The 3 1/4 in size of an air cylinder needs a front end block, 95.25 mm square to NFPA, that also bolts the cylinder down. All depths are from its front face. Two 1/2-13 bolts enter the underside, 47.6 mm below the axis, 38.1 mm apart at a depth of 27.0. A rod-guide cartridge fits from the front, with a 63.45 mm body and a flange 68.3 by 3.0 mm that must stand 0.04 mm proud. Its tail, 57.2 mm across, ends at 30.2, where a 3/8 NPTF fitting enters from the top. On a 70.1 mm square, four 3/8-24 screws reach 15.2 mm in from the front and four tie rods 19.05 mm from behind, each tie rod pulling 10.5 kN. The tube, 82.55 mm bore, seats at 44.45 with a 1.78 mm O-ring. Pressure reaches 17.2 bar; 1,200 are made yearly.

The hard spot is underneath, where the mounting holes point at the pressurised bore. A thread 19 mm deep, with its drill run-out, would break through. I stop the thread at 12.7 mm, one bolt diameter, which leaves about 2.5 mm of metal between the drill point and the bore.

The block is milled from 6061-T6 bar in four set-ups and anodised black. The 63.5 mm bore has a counterbore 2.96 mm deep, so the cartridge's flange stands proud for clamping. A 20° lead-in lets its O-ring enter uncut. The port opens into the bore beside the tail, where air has 3.2 mm all round.

Each corner hole is drilled through and tapped from both ends. The threads stop 6.8 mm apart, and the tie rods get two diameters.

At the rear an 82.47 mm spigot, 5.2 mm long, centres the tube and carries the O-ring. Its end face has a recess 1.5 mm deep.

The part in build123d (millimetres):

```python
"""Large head."""

from collections import namedtuple
from math import radians, tan
from types import SimpleNamespace
from build123d import *

Thread = namedtuple("Thread", "name d pitch drill")
UNF_10 = Thread("10-32", 0.19 * IN, IN / 32, 4.05)
UNF_1_4 = Thread("1/4-28", IN / 4, IN / 28, 5.5)
UNF_5_16 = Thread("5/16-24", 5 / 16 * IN, IN / 24, 6.9)
UNF_3_8 = Thread("3/8-24", 3 / 8 * IN, IN / 24, 8.5)
UNF_1_2 = Thread("1/2-20", IN / 2, IN / 20, 11.5)
UNC_1_2 = Thread("1/2-13", IN / 2, IN / 13, 10.8)
PORT = Thread("3/8-18 NPSF", 16.75, IN / 18, 14.9)
EDGE = 0.3  # broken edges and hole mouths
CORNER = 0.6  # radius of the long edges
PILOT_ANGLE, SEAL_ANGLE = 30, 20  # to the axis: lead-ins for metal, and those that a seal passes
DRILL_POINT = 118
TAP_PAST = 1.6  # pitches of thread past a screw's tip, and of drilled hole past the thread
PORT_DEPTH = 0.75 * IN  # of the tap's tip
PASSAGE_D = 9.5
SPIGOT, SPIGOT_PLAY = 5.2, 0.08
SPIGOT_RIM, RECESS = 5.0, 1.5  # the ring round each spigot's recess, and that recess's depth in the head
END_GROOVE_AT = 1.8
END_GROOVE_W = 2.4
END_GROOVE_DEPTH = 1.4
SEAL_LEAD_IN = 0.7  # radial, on each bore and rod that a seal enters, and wider than the free seal
TIE_TIP = 1.6  # past the nut
LUG_SPAN, LUG_T, LUG_PITCH, LUG_HOLE_D, LUG_HOLE_IN = 4 * IN, IN / 2, 3.25 * IN, 11.1, 3 / 8 * IN
LUG_FILLET = 1.5
MOUNT = UNC_1_2
MOUNT_PITCH = 1.5 * IN
MOUNT_AT = 17 / 16 * IN
MOUNT_SPAN = 2.625 * IN
HEAD_MOUNT_DEPTH = IN / 2  # short of the bushing's bore
BUMPER_T, BUMPER_TRAVEL = 5.0, 1.4  # their sheet, and how far they can give before the piston meets a spigot
RING_LIP = 1.2
BOSS_PLAY = 1.5  # on diameter: the piston's rear boss passes the lip, and lands on the ring
BUSH_FLANGE, BUSH_FLANGE_T = 3 / 32 * IN, 3.0
BUSH_FLANGE_PLAY = 0.6
BUSH_NIP = 0.04  # the flange stands so far above the head: the screws spring the retaining plate over it, and clamp it
RETAINER_UNDER = 0.2  # the plate is so much smaller than the head, and clears the machine's bed
BUSH_GROOVE_DEPTH = 2.05
FLAT_HEAD_ANGLE, FLAT_HEAD_SUNK = 82, 0.1  # ASME B18.3; the cone lies so far under the face, and the head's rim stands above it
ROD_SEAT = 5.0
PISTON_PLAY, PISTON_LAND = 0.5, 1.5  # in the tube, and ahead of the T-seal
T_GROOVE_W, T_GROOVE_DEPTH = 0.187 * IN, 0.121 * IN  # gland of a 1/8 in piston T-seal, as for AS568-224 and -234
BAND_T, BAND_PLAY, BAND_END_PLAY = IN / 16, 0.12, 0.2
MAGNET_T = 2.3
MAGNET_PLAY = 0.15
SLOT_W, SLOT_PAST = IN / 8, 3.0  # clamp slots, and how far they run past the rod
SLIT_W = 1.2
CLAMP_SUNK = 0.4
SMALL = SimpleNamespace(
    name="Small", lugs=True, place=(0, 0), roll=180, nuts_turned=(30, 0, 0, 30), payload_kg=5,
    bore=2 * IN, stroke=4.25 * IN, base_length=3.625 * IN,
    side=2.5 * IN, head_t=1.5 * IN, cap_t=1 * IN, retainer_t=3 / 8 * IN, head_port=1 * IN, cap_port=9 / 16 * IN,
    tie=UNF_5_16, tie_pitch=1.84 * IN, nut_af=IN / 2, nut_h=17 / 64 * IN,
    screw_head_d=15.5, screw_head_h=0.198 * IN, screw_key=3 / 16 * IN,
    tie_in=5 / 8 * IN, tie_hole_d=8.5, screw_l=7 / 8 * IN, screw_key_depth=3.4,
    stud=UNF_3_8, stud_l=11 / 16 * IN, air_bore=4, close=0.012, guide_over=0.01,
    rod_d=IN / 2, rod_pitch=0.86 * IN, bush_d=27 / 16 * IN,
    bush_flats=1.125 * IN, bush_tail_d=1.5 * IN, wiper_h=2.5, band_w=IN / 4,
    end_ring=("032", 1.864 * IN), bush_ring=("128", 1.487 * IN),  # AS568 dash number and bore
    plate_side=2 * IN, plate_t=1 * IN, plate_at=7 / 8 * IN,
    corner=UNF_1_4, corner_pitch=1.43 * IN, centre=UNF_5_16, centre_pitch=1.19 * IN,
    centre_depth=8.0,  # blind from each face, to clear the clamp screw
    clamp=UNF_10, clamp_at=10.6, clamp_side=-1, clamp_head_d=5 / 16 * IN, clamp_cbore_d=8.4, clamp_key=5 / 32 * IN,
    clamp_l=1.75 * IN, clamp_thread_l=7 / 8 * IN, clamp_hole_d=5.1)
LARGE = SimpleNamespace(
    name="Large", lugs=False, place=(162, 138), roll=90, nuts_turned=(0, 0, 0, 0), payload_kg=12,
    bore=3.25 * IN, stroke=4 * IN, base_length=4.25 * IN,
    side=3.75 * IN, head_t=1.75 * IN, cap_t=1.25 * IN, retainer_t=5 / 8 * IN, head_port=19 / 16 * IN, cap_port=0.75 * IN,
    tie=UNF_3_8, tie_pitch=2.76 * IN,
    screw_head_d=18.5, screw_head_h=0.234 * IN, screw_key=7 / 32 * IN,
    tie_in=0.75 * IN, tie_hole_d=10.1, nut_af=9 / 16 * IN, nut_h=21 / 64 * IN, screw_l=1.25 * IN, screw_key_depth=4.0,
    stud=UNF_1_2, stud_l=7 / 8 * IN, air_bore=6, close=0.014, guide_over=0.02,
    rod_d=0.75 * IN, rod_pitch=1.25 * IN,
    bush_d=2.5 * IN, bush_flats=1.625 * IN, bush_tail_d=2.25 * IN, wiper_h=3.2, band_w=3 / 8 * IN,
    end_ring=("041", 2.989 * IN), bush_ring=("141", 2.3 * IN),  # AS568 dash number and bore
    plate_side=3.25 * IN, plate_t=1.25 * IN, plate_at=1.125 * IN,
    corner=UNF_3_8, corner_pitch=1.82 * IN, centre=UNF_1_2, centre_pitch=1.96 * IN,
    centre_depth=None,  # tapped through
    clamp=UNF_1_4, clamp_at=35.4, clamp_side=1, clamp_head_d=3 / 8 * IN, clamp_cbore_d=10.0, clamp_key=3 / 16 * IN,
    clamp_l=2.5 * IN, clamp_thread_l=1 * IN, clamp_hole_d=6.6)
PISTON_STOP = SPIGOT + BUMPER_TRAVEL  # from either end of the tube to the piston, when its bumper touches
FLANGE_SEAT = BUSH_FLANGE_T - BUSH_NIP  # depth of the head's counterbore
for c in (SMALL, LARGE):  # sizes that follow from those above
    c.tube_l = c.base_length + c.stroke - c.head_t - c.cap_t
    c.spigot_d = c.bore - SPIGOT_PLAY
    c.recess_d = c.spigot_d - 2 * SPIGOT_RIM
    c.lip_d = c.recess_d - 2 * RING_LIP
    c.boss_d = c.lip_d - BOSS_PLAY
    c.end_root_d = c.bore - 2 * END_GROOVE_DEPTH
    c.cap_mount_at = MOUNT_AT + MOUNT_SPAN + c.stroke - c.head_t - c.tube_l
    c.retainer_side = c.side - RETAINER_UNDER
    c.screw_rim = c.screw_head_h - (c.screw_head_d - c.tie.d) / 2 / tan(radians(FLAT_HEAD_ANGLE / 2))
    c.screw_top = c.retainer_t - FLAT_HEAD_SUNK + c.screw_rim
    c.screw_in = c.screw_l - c.screw_top
    c.countersink_d = c.screw_head_d + 2 * FLAT_HEAD_SUNK * tan(radians(FLAT_HEAD_ANGLE / 2))
    c.tie_d = round(c.tie.d - 0.65 * c.tie.pitch, 2)  # the shank is the blank that the threads are rolled on
    c.tie_l = c.tie_in + c.tube_l + c.cap_t + c.nut_h + TIE_TIP
    c.tie_thread_l = c.tie_in + 3 * c.tie.pitch
    c.pocket_depth = c.cap_port + PASSAGE_D / 2 + 1
    c.flange_d = c.bush_d + 2 * BUSH_FLANGE
    c.bush_root_d = c.bush_d - 2 * BUSH_GROOVE_DEPTH
    c.guide_d = c.rod_d + c.guide_over
    c.bush_body_l = c.head_port - PORT.d / 2 - 1
    c.piston_d = c.bore - PISTON_PLAY
    c.piston_t = c.tube_l - c.stroke - 2 * PISTON_STOP  # at the rim
    c.hub_l = PISTON_STOP + c.head_t + BUSH_NIP - c.head_port - BUMPER_T  # so that its bumper meets the bushing's tail
    c.piston_l = c.piston_t + c.hub_l
    c.hub_d = c.bush_tail_d
    c.t_root_d = c.bore - 2 * T_GROOVE_DEPTH
    c.t_at = c.piston_t - PISTON_LAND - T_GROOVE_W / 2
    c.band_root_d = c.bore - BAND_PLAY - 2 * BAND_T
    c.band_groove_w = c.band_w + BAND_END_PLAY
    c.band_at = (c.t_at - T_GROOVE_W / 2) / 2
    c.magnet_root_d = c.band_root_d - 2 * (MAGNET_T + MAGNET_PLAY)
    c.stud_depth = ROD_SEAT + c.stud_l + TAP_PAST * c.stud.pitch
    c.relief_d = c.stud.d - 1.4 * c.stud.pitch
    c.rod_l = c.plate_at + c.plate_t + c.head_t + PISTON_STOP + c.stroke - c.hub_l + ROD_SEAT  # shoulder to tool face
    c.slot_end = c.rod_d / 2 + SLOT_PAST
    c.slit_at = c.slot_end - SLIT_W / 2
    c.clamp_seat = c.plate_side / 2 - c.clamp.d - CLAMP_SUNK
    c.jaw_at = (c.rod_pitch + SLOT_W) / 2
BELOW = (Align.CENTER, Align.CENTER, Align.MAX)


def square_pattern(pitch):
    """Four places on a square, anticlockwise."""
    return [(x * pitch / 2, y * pitch / 2) for x, y in ((1, 1), (-1, 1), (-1, -1), (1, -1))]


def front(z):
    """The work plane of a face that looks toward the tool."""
    return Plane.XY.offset(z)


def rear(z):
    """The work plane of a face that looks away from the tool."""
    return Plane((0, 0, z), x_dir=(1, 0, 0), z_dir=(0, 0, -1))


def flank(x, y, z, way=1):
    """The work plane of a hole in a face that looks along Y."""
    return Plane((x, y, z), x_dir=(1, 0, 0), z_dir=(0, way, 0))


def lead(radial, angle=PILOT_ANGLE):
    """Length of a lead-in."""
    return radial / tan(radians(angle))


def point(d):
    """Length of a drill's point."""
    return d / 2 / tan(radians(DRILL_POINT / 2))


def half_section(*corners):
    """A section to revolve about Z, through (radius, z) corners."""
    with BuildSketch(Plane.XZ) as section:
        Polygon(*corners, align=None)
    return section.sketch


def plain_hole(d, depth, mouth=0.0, mouth_depth=None):
    """A flat-bottomed hole at the current locations, with a chamfered mouth."""
    Cylinder(d / 2, depth, align=BELOW, mode=Mode.SUBTRACT)
    if mouth:
        Cone(d / 2, d / 2 + mouth, mouth_depth or mouth, align=BELOW, mode=Mode.SUBTRACT)


def drilled_hole(d, depth):
    """A blind hole that ends in the drill's point."""
    plain_hole(d, depth)
    with Locations((0, 0, -depth)):
        Cone(0, d / 2, point(d), align=BELOW, mode=Mode.SUBTRACT)


def tapped_hole(thread, depth):
    """A blind thread, with the tap drill's run-out beneath it."""
    plain_hole(thread.d, depth, EDGE)
    drilled_hole(thread.drill, depth + TAP_PAST * thread.pitch)


def block_outline(c):
    """The square of head and cap, with the side lugs of the small unit."""
    half = c.side / 2
    with BuildSketch() as outline:
        Rectangle(c.side, c.side)
        if c.lugs:
            with Locations((0, LUG_T / 2 - half)):
                Rectangle(LUG_SPAN, LUG_T)
        roots = [v for v in outline.vertices() if abs(abs(v.X) - half) < 0.01 and abs(v.Y) < half - 0.01]
        fillet([v for v in outline.vertices() if v not in roots], CORNER)
        if roots:
            fillet([v for v in outline.vertices() if abs(abs(v.X) - half) < 0.01 and abs(v.Y + half - LUG_T) < 0.01], LUG_FILLET)
    return outline.sketch


def end_edges(part):
    """The outlines of a prism's two end faces."""
    ends = part.faces().filter_by(Plane.XY).sort_by(Axis.Z)
    return ends[0].outer_wire().edges() + ends[-1].outer_wire().edges()


def spigot(c, z, way):
    """Centres the tube, and carries the O-ring that seals in its bore"""
    r, root, lip = c.spigot_d / 2, c.end_root_d / 2, END_GROOVE_AT + END_GROOVE_W
    corners = [(0, 0), (r, 0), (r, END_GROOVE_AT), (root, END_GROOVE_AT), (root, lip), (r, lip), (r, SPIGOT - EDGE), (r - EDGE, SPIGOT), (0, SPIGOT)]
    revolve(half_section(*[(x, z + way * height) for x, height in corners]), Axis.Z)


def lug_holes(c, z):
    with Locations(*[flank(way * LUG_PITCH / 2, LUG_T - c.side / 2, z) for way in (1, -1)]):
        plain_hole(LUG_HOLE_D, LUG_T, EDGE)


def mount_holes(c, z, depth):
    """NFPA MS4, in the underside"""
    with Locations(*[flank(way * MOUNT_PITCH / 2, -c.side / 2, z, -1) for way in (1, -1)]):
        tapped_hole(MOUNT, depth)


c = LARGE

with BuildPart() as part:
    extrude(block_outline(c), amount=-c.head_t)
    chamfer(end_edges(part), EDGE)
    spigot(c, -c.head_t, -1)
    with Locations(rear(-c.head_t)), Locations(*square_pattern(c.tie_pitch)):
        plain_hole(c.tie.drill, c.head_t)
        plain_hole(c.tie.d, c.tie_in + TAP_PAST * c.tie.pitch, EDGE)
    with Locations(*square_pattern(c.tie_pitch)):
        plain_hole(c.tie.d, c.screw_in + TAP_PAST * c.tie.pitch, EDGE)
    plain_hole(c.flange_d + BUSH_FLANGE_PLAY, FLANGE_SEAT)
    with Locations(front(-FLANGE_SEAT)):
        plain_hole(c.bush_d, c.head_t + SPIGOT, SEAL_LEAD_IN, lead(SEAL_LEAD_IN, SEAL_ANGLE))
    if c.recess_d > c.bush_d:
        with Locations(rear(-c.head_t - SPIGOT)):
            plain_hole(c.recess_d, RECESS)
    with Locations(flank(0, c.side / 2, -c.head_port)):  # 3/8-18 Dryseal
        plain_hole(PORT.d, PORT_DEPTH, EDGE)
    if c.lugs:
        lug_holes(c, -LUG_HOLE_IN)
    else:
        mount_holes(c, -MOUNT_AT, HEAD_MOUNT_DEPTH)

result = part.part
```
